A cable runs in a groove in the underside of a lift arm and needs a lid. The lid also presses on two soft silicone blocks that grip the cable.

Take the first screw as zero, with x along the arm:
- M3 threads at x 0, 58 and 116, all on one line
- groove 6.6 wide, its middle 8 to one side of that line
- blocks 10 x 10, in pockets of that size where the groove widens, at x 1 and 121; free, they stand 0.7 out of them
- the flat land reaches 15 from the screw line on the groove's side and 7 on the other

It has to come off when the cable is changed. The arm swings through sewage and may brush against debris. 80 a year.

The cover only squeezes two blocks by 0.7 mm and keeps debris off the cable, so thin flat stock is enough: 1.52 mm of 6061-T6, milled to outline and anodised against sewage.

It is 134 long and 19 wide, from x -6 to 128. On the groove's side it reaches 13.5 from the screws, 0.5 past the blocks, so they are pressed over their whole face. On the other side it stops at 5.5. Both edges stay on the flat land.

Three 3.4 mm holes take the M3 screws. The sheet is too thin for a full countersink, so each hole has a 1 mm chamfer that centres the head and leaves about 0.7 mm of it proud. Corners of 2 mm radius leave no sharp point to catch.

The model, in CadQuery:

```python
"""Arm cover. The first screw is at x 286, y -4, and the groove's middle at y 4. The face at z = 0 lies on the arm; the screw heads sit in the other."""

import cadquery as cq

SHEET = 1.52
ARM_COVER = (280, 414)
ARM_COVER_SCREWS = [(u, -4) for u in (286, 344, 402)]
CLEAR = {1.6: 1.8, 2: 2.4, 2.5: 2.9, 3: 3.4, 4: 4.5, 5: 5.5, 6: 6.6, 8: 9}

cover = (
    cq.Workplane("XY", origin=(ARM_COVER[0], -9.5, 0))
    .box(ARM_COVER[1] - ARM_COVER[0], 19, SHEET, centered=False)
    .edges("|Z")
    .fillet(2)
    .faces(">Z")
    .workplane(origin=(0, 0, SHEET))
    .pushPoints(ARM_COVER_SCREWS)
    .cskHole(CLEAR[3], CLEAR[3] + 2 * 1, 90)
)

result = cover
```
